This is the body of a hand meat grinder: it takes diced meat (250 ml or more), guides it along the auger and carries the load into the base. The cook must see that it is clean.

Stations are on the auger's axis, from the base's middle, positive to the outlet:
- Auger tail: 24.6 mm diameter at −51.5, growing to 24.8 mm at −40. Thrust washer: 35 × 1 mm, its rear face at −41.
- Flight tips: 22.7 mm radius at −26, 27.4 mm at 77.
- Knife: 55.4 mm diameter, turning from 82.4 to 85.2.
- Plate: 62 × 2.3 mm, outer face at 87.5, with two opposite notches 4.4 mm wide, down to 29 mm radius.
- Nut: from 73; left-hand trapezoidal thread, 5 mm pitch, 20° included, 76 mm minor diameter.
- Base: T-slot from −38.5, open in front and growing 0.6° a side towards it; at the rear 26.2 × 3.4 mm with a 16.2 mm neck, its floor 38 mm below the axis. Blind notch, 13 mm wide, ends at 40.2. Above the slot, a saddle of 32 mm radius round the axis, which the tube must clear.

Crank torque 3.8 N m; meat thrust 400 N. Hand washed at 60 °C; 100,000 a year.

Seeing the passage means a clear, tough, food-grade plastic. I use copolyester, injection moulded in polished halves, with walls of about 3 mm.

The bore widens from 23.5 to 31.2 mm radius towards the outlet, so its core draws out that way. Eighteen lengthwise ribs stop the meat turning with the auger. They end 1.5 mm behind the plate, so the nut can push the plate inward as parts wear. Two chamfered keys hold the plate's notches.

The rear bearing fits the tail with 0.15 mm a side, and a recess seats the thrust washer. The outside round this bearing is stepped: 15.5 mm radius from −51.5 to −44, then 21 mm up to the flange, which leaves about 3 mm all round. A plain cone between those radii would be solid and about 6.4 mm thick, twice the other walls, so it would sink or hold voids and spoil the bearing's roundness. The thread stands on a sleeve of 35.2 mm radius, so the wall under it stays near 4 mm.

The hopper rises 73 mm above the axis, opens to about 106 × 101 mm and holds some 340 ml.

Below, a T-shaped rail fills the slot with 0.1 mm of play. Its neck is cored to a 3.6 mm web and nine cross ribs. A sprung finger drops 0.8 mm into the notch and is lifted by its end.

The part in FreeCAD (millimetres):

```python
"""Barrel."""

import math
import FreeCAD as App
import Part
from FreeCAD import Vector

HEIGHT = 214
AXIS_Z = 141
DRAFT = 0.6
SLOPE = math.tan(math.radians(DRAFT))
PLAY = 0.2  # a side, between mouldings that slide or run
RAIL_REAR, RAIL_FRONT, RAIL_Z, RAIL_T, RAIL_HALF, NECK_HALF = -38.5, 25, 103.2, 3.2, 13, 8
RAIL_PLAY = 0.1  # all round the rail, when it is home in its slot
POCKETS, POCKET_X, POCKET_PITCH, POCKET_W = 8, -31.5, 7.3, 5  # between the ribs of the neck
LATCH_X, LATCH_END, LATCH_W, LATCH_T, LATCH_DEPTH = 40, 52, 12, 2, 0.8
LATCH_Z = RAIL_Z - 0.2 - RAIL_PLAY - SLOPE * (LATCH_X - RAIL_REAR)  # the slot's floor at the notch
TAIL_X, THRUST_X, WALL_X, FLANGE_X, MOUTH_X = -51.5, -41, -38, 69, 87.5
TAKE_UP = 1.5  # room behind the plate and before the mouth, so that the nut clamps the cutting set
BARREL_WALL, BORE_R, BORE_TAPER, MOUTH_R, REAR_FLANGE_R, FRONT_FLANGE_R = 3, 23.5, 0.065, 31.2, 29, 40
RIBS, CREST_R, CREST_TAPER = 18, 22.7, 0.046
KEY_W, KEY_R, KEY_EDGE = 4, 29.2, 0.4
HOPPER_WALL = 2.8
HOPPER = [(0, 5, 31, 26.5), (9, 5, 36, 31), (24, 4, 42.5, 37.5), (44, 3, 48.5, 45), (63, 1.5, 53, 50.5)]  # height, centre, half length, half width
HOPPER_RIM = (HEIGHT - AXIS_Z, 1, 55, 52.5)
SLEEVE_R = 35.2
THREAD_TOP = 39.6
PITCH, THREAD_LAND, THREAD_ANGLE, THREAD_X = 5, 1.5, 20, 74.7  # trapezoidal, left hand
THREAD_FLANK = math.tan(math.radians(THREAD_ANGLE / 2))
TAIL_R = 12.4
WASHER_D = 35
PLATE_T = 2.3
PLATE_X = MOUTH_X - PLATE_T
NUT_X = 73


def arms(points, k):
    """The directions from point k to the points before and after it."""
    return (points[k - 1] - points[k]).normalize(), (points[(k + 1) % len(points)] - points[k]).normalize()


def outline(points, corners=None):
    """A closed wire through points; corners: {point number: fillet radius}."""
    corners = corners or {}
    rounds = []
    for k, p in enumerate(points):
        if k in corners:
            before, after = arms(points, k)
            half = before.getAngle(after) / 2
            reach = corners[k] / math.tan(half)
            middle = p + (before + after).normalize() * (corners[k] / math.sin(half) - corners[k])
            rounds.append((p + before * reach, middle, p + after * reach))
        else:
            rounds.append((p, p, p))
    edges = []
    for k, (start, middle, end) in enumerate(rounds):
        if k in corners:
            edges.append(Part.Arc(start, middle, end).toShape())
        edges.append(Part.LineSegment(end, rounds[(k + 1) % len(rounds)][0]).toShape())
    return Part.Wire(edges)


def turned(points, corners=None, start=0):
    """Revolves an outline of (along, radius) points; corners: {point number: fillet radius}; start: degrees round from Z."""
    face = Part.Face(outline([Vector(x, 0, r) for x, r in points], corners))
    solid = face.revolve(Vector(0, 0, 0), Vector(1, 0, 0), 360)
    return solid.rotated(Vector(0, 0, 0), Vector(1, 0, 0), start)


def drafted(points, corners, y, depth, draft):
    """Extrudes an outline of (x, z) points from y toward -Y; it narrows by the draft, in degrees."""
    inset = depth * math.tan(math.radians(draft))
    near = [Vector(x, y, z) for x, z in points]
    far, radii = [], {}
    for k, p in enumerate(near):
        before, after = arms(near, k)
        turn = -after.cross(before).y  # negative at an inner corner
        far.append(p + (before + after) * (inset / turn) + Vector(0, -depth, 0))
        if k in corners:
            radii[k] = corners[k] - math.copysign(1, turn) * inset
    return Part.makeLoft([outline(near, corners), outline(far, radii)], True, True)


def polygon(points):
    return Part.makePolygon([Vector(*p) for p in [*points, points[0]]])


def lofted(*sections):
    """A ruled solid through polygons."""
    return Part.makeLoft([polygon(points) for points in sections], True, True)


def round_about(shape, count):
    return [shape.rotated(Vector(0, 0, 0), Vector(1, 0, 0), 360 * k / count) for k in range(count)]


def bore_r(x):
    return BORE_R + BORE_TAPER * (x - WALL_X)


def crest_r(x):
    return CREST_R + CREST_TAPER * (x - WALL_X)


def thread(root, crest, land, start, turns):
    """A left-hand ridge round X, from radius root out to radius crest, where it is land wide."""
    half = land / 2 + (crest - root) * THREAD_FLANK
    section = polygon([(root, 0, -half), (crest, 0, -land / 2), (crest, 0, land / 2), (root, 0, half)])
    helix = Part.makeHelix(PITCH, PITCH, root, 0, True)
    turn = helix.makePipeShell([section], True, True)
    # Lay the helix's Z along X, and its X along Y
    turn.Placement = App.Placement(Vector(start, 0, 0), App.Rotation(Vector(1, 1, 1), 120))
    return [turn.translated(Vector(k * PITCH, 0, 0)) for k in turns]


def rail(front):
    # The T-shaped rail of the barrel's foot, which widens toward the front
    sections = []
    for x in (RAIL_REAR, front):
        g = SLOPE * (x - RAIL_REAR)
        half = [(0, -g - 0.2), (RAIL_HALF + g, -g), (RAIL_HALF + g, RAIL_T + g - 0.2), (NECK_HALF + g + 0.8, RAIL_T + g), (NECK_HALF + g, RAIL_T + g + 0.8), (NECK_HALF + g, 14)]
        sections.append([(x, y, RAIL_Z + z) for y, z in half + [(-y, z) for y, z in half[:0:-1]]])
    return lofted(*sections)


def hopper_section(z, x, a, b, grow):
    """A square with bowed sides and round corners."""
    full = lambda v: math.copysign(abs(v) ** 0.62, v)
    angles = [math.radians(k) for k in range(9, 360, 18)]
    points = [Vector(x + (a + grow) * full(math.cos(t)), (b + grow) * full(math.sin(t)), z) for t in angles]
    curve = Part.BSplineCurve()
    curve.interpolate(Points=points, PeriodicFlag=True, Parameters=[float(k) for k in range(len(points) + 1)])
    return Part.Wire([curve.toShape()])


def hopper(inset):
    """The hopper's outside, or with an inset the room in it: a bowl, and a slightly wider band with an eased rim."""
    (step_z, *step), (rim_z, *rim) = HOPPER[-1], HOPPER_RIM
    bowl = Part.makeLoft([hopper_section(*row, -inset) for row in HOPPER], True, False, False, 8)
    band = [(step_z, *step, -inset), (step_z + 0.8, *step, 0.6 - inset), (rim_z - 0.7, *rim, -inset), (rim_z, *rim, 0.6 - inset if inset else -0.6)]
    return bowl.fuse(Part.makeLoft([hopper_section(*row) for row in band], True, True))


def foot():
    # The rail under the barrel; its neck is cored to a web and close ribs, which carry the crank's torque
    wide = RAIL_HALF + 2
    ends = Part.Face(polygon(
        [(RAIL_REAR, 0, 0), (RAIL_REAR + 0.3, -wide, 0), (RAIL_FRONT - 0.3, -wide, 0), (RAIL_FRONT, 0, 0), (RAIL_FRONT - 0.3, wide, 0), (RAIL_REAR + 0.3, wide, 0)]
    )).extrude(Vector(0, 0, AXIS_Z))
    part = rail(RAIL_FRONT).common(ends)
    pockets = []
    for x in (POCKET_X + k * POCKET_PITCH for k in range(POCKETS)):
        low = RAIL_Z + RAIL_T + 0.4 + SLOPE * (x - RAIL_REAR)
        left, right = x - POCKET_W / 2, x + POCKET_W / 2
        pocket = drafted([(left, low), (right, low), (right, low + 15), (left, low + 15)],
                         {0: 1.5, 1: 1.5, 2: 1.5, 3: 1.5}, -1.8, NECK_HALF + 1, -1)
        pockets += [pocket, pocket.mirror(Vector(0, 0, 0), Vector(0, 1, 0))]
    part = part.cut(pockets)
    # Latch with a square back; a finger lifts its end to slide the barrel off
    low = LATCH_Z + 0.4
    # Its inner corners are all but sharp in the middle, and open with the draft
    latch = drafted(
        [(RAIL_FRONT - 1, low), (LATCH_X - 3.5, low), (LATCH_X - 0.8, LATCH_Z - LATCH_DEPTH), (LATCH_X, LATCH_Z - LATCH_DEPTH), (LATCH_X, low),
         (LATCH_END, low), (LATCH_END, low + LATCH_T), (RAIL_FRONT + 1, low + LATCH_T), (RAIL_FRONT - 1, low + LATCH_T + 1.5)],
        {1: 0.01, 4: 0.01, 7: 0.01}, 0, LATCH_W / 2, DRAFT)
    part = part.fuse([latch, latch.mirror(Vector(0, 0, 0), Vector(0, 1, 0))])
    return part.translated(Vector(0, 0, -AXIS_Z))


def barrel_body():
    """The barrel before it is hollowed: stepped bearing, rear flange, tube, front flange, thread, hopper and foot."""
    rear = WALL_X - BARREL_WALL
    step = rear - BARREL_WALL  # behind the thrust washer's seat, so that the wall round the bearing stays even
    body = turned([(TAIL_X, 0), (TAIL_X, 15.5), (step, 15.5), (step + 0.2, 21), (rear, 21), (rear + 0.2, REAR_FLANGE_R), (WALL_X, REAR_FLANGE_R), (WALL_X + 0.3, BORE_R + BARREL_WALL),
                   (FLANGE_X - 0.3, bore_r(FLANGE_X) + BARREL_WALL), (FLANGE_X, FRONT_FLANGE_R), (FLANGE_X + 2.7, FRONT_FLANGE_R), (FLANGE_X + 2.7, 0)],
                  corners={1: 1, 2: 1, 3: 1, 4: 1, 5: 1.2, 6: 1, 8: 1.5, 9: 0.6})
    sleeve = turned([(FLANGE_X + 2.7, 0), (FLANGE_X + 2.7, FRONT_FLANGE_R), (FLANGE_X + 3, SLEEVE_R), (MOUTH_X, SLEEVE_R), (MOUTH_X, 0)],
                    corners={2: 0.6}, start=-90)
    # The thread stands high on a thin sleeve, so that the wall needs no coring, and runs in at the mouth
    lead_in = turned([(NUT_X, 0), (NUT_X, THREAD_TOP + 0.05), (MOUTH_X - 3.5, THREAD_TOP + 0.05), (MOUTH_X - 0.8, SLEEVE_R - 0.1), (MOUTH_X - 0.8, 0)],
                     start=14)
    turns = thread(SLEEVE_R - 0.3, THREAD_TOP, THREAD_LAND, THREAD_X, range(3))
    ridge = turns[0].multiFuse(turns[1:]).common(lead_in)
    return body.fuse(sleeve).fuse(ridge).fuse(hopper(0)).fuse(foot())


def barrel_bore():
    """The room in the barrel: the tail's bearing, the thrust washer's seat and the bore, less the ribs, which end short of the plate, and the plate's two keys."""
    cone_end, key_start = (WALL_X + (r - BORE_R) / BORE_TAPER for r in (MOUTH_R, KEY_R - 1.5))
    seat = WASHER_D / 2 + PLAY
    bore = turned([(TAIL_X, 0), (TAIL_X, TAIL_R + 0.05), (THRUST_X, TAIL_R + 0.15), (THRUST_X, seat), (WALL_X, seat + 0.3), (WALL_X, BORE_R),
                   *((x, bore_r(x) + 0.1) for x in (0, 40)), (cone_end, MOUTH_R), (MOUTH_X, MOUTH_R + 0.1), (MOUTH_X, 0)])
    rib = lofted(*([(x, y, crest_r(x) + z) for y, z in ((-0.6, 0), (0.6, 0), (1.9, 3.5), (-1.9, 3.5))] for x in (WALL_X, PLATE_X - TAKE_UP)))
    # The keys' edges are chamfered, so that the plate's round-cornered notches slide on them
    key = lofted(*([(x, -w, r + KEY_EDGE), (x, KEY_EDGE - w, r), (x, w - KEY_EDGE, r), (x, w, r + KEY_EDGE), (x, w, MOUTH_R + 1), (x, -w, MOUTH_R + 1)]
                   for x, w, r in ((key_start, KEY_W / 2 + 0.8, KEY_R - 0.8), (MOUTH_X, KEY_W / 2, KEY_R))))
    return bore.cut(round_about(rib, RIBS)).cut(round_about(key, 2))


result = barrel_body().cut(hopper(HOPPER_WALL)).cut(barrel_bore())
Part.show(result)
```
